Rear wall of the watertight valve box on an underwater crawler, for 20 m of water. It closes a space 434 mm wide between the side walls and 234 mm high between floor and lid rim. Positions are from the middle of its lower edge, seen from the front:

- two oil unions M26 x 1.5: 105 mm left and right, 165 mm up;
- drain union M18 x 1.5: 160 mm left, 195 mm up;
- cable connector M20 x 1.5, thread 20 mm long: 160 mm right, 195 mm up.

Outside, a towing eye sits on the centre line, 75 mm up, and pulls 2.3 kN. Two cheeks for a hoisting bar stand 50 mm to each side, from 127 to 217 mm up.

The crawler tends to tip onto its nose, so we want at least 14 kg in this wall. One per crawler, 60 a year.

Pressure alone would allow a thin wall: at 8 mm, 0.2 MPa over a 234 mm span gives about 86 MPa. Ballast decides instead. At 20 mm the plate weighs 15.7 kg, and it sits at the very tail, where weight does most against tipping. The stress under water drops to about 14 MPa.

The thickness pays twice more. The connector's 20 mm thread is used in full, and all four fittings screw straight into the wall, with no welded bosses to leak. The towing eye and the hoisting cheeks can be welded to its face without stiffeners behind them.

The part is a plain laser-cut rectangle of S235, 434 x 234 mm, with four holes that are then tapped with fine threads. It is welded in along all four edges and painted afterwards.

The part in CadQuery (millimetres):

```python
"""Body rear, seen from the crawler's front, so from inside the box.

The origin is the middle of the outer face, 117 above the middle of the lower edge; z points forward, into the box.
BODY_Z and the heights of the fittings count from a level 525 below that edge.
"""

import cadquery as cq

SIDES = (-1, 1)
LEAK_THREAD = 18  # the cone's thread
LARGE_THREAD = 26
BODY_Z = 510
BODY_W = 450
BODY_H = 249
BODY_FLOOR_T = 15
BODY_WALL_T = 8
BODY_REAR_T = 20
TETHER_UNION = (105, 690)
TAIL_UNION = (-160, 720)
SOCKET_AT = (160, 720)
SOCKET_D = 20
WALL_H = BODY_H - BODY_FLOOR_T
WALL_Z = BODY_Z + BODY_FLOOR_T + WALL_H / 2


def mirrored(*spots):
    return [(s * x, z) for x, z in spots for s in SIDES]


REAR_HOLES = {LARGE_THREAD: mirrored(TETHER_UNION), LEAK_THREAD: [TAIL_UNION], SOCKET_D: [SOCKET_AT]}

result = cq.Workplane("XY").rect(BODY_W - 2 * BODY_WALL_T, WALL_H).extrude(BODY_REAR_T)
for thread, spots in REAR_HOLES.items():
    result = (
        result.faces(">Z")
        .workplane(origin=(0, 0, BODY_REAR_T))
        .pushPoints([(x, z - WALL_Z) for x, z in spots])
        .hole(thread)
    )
```
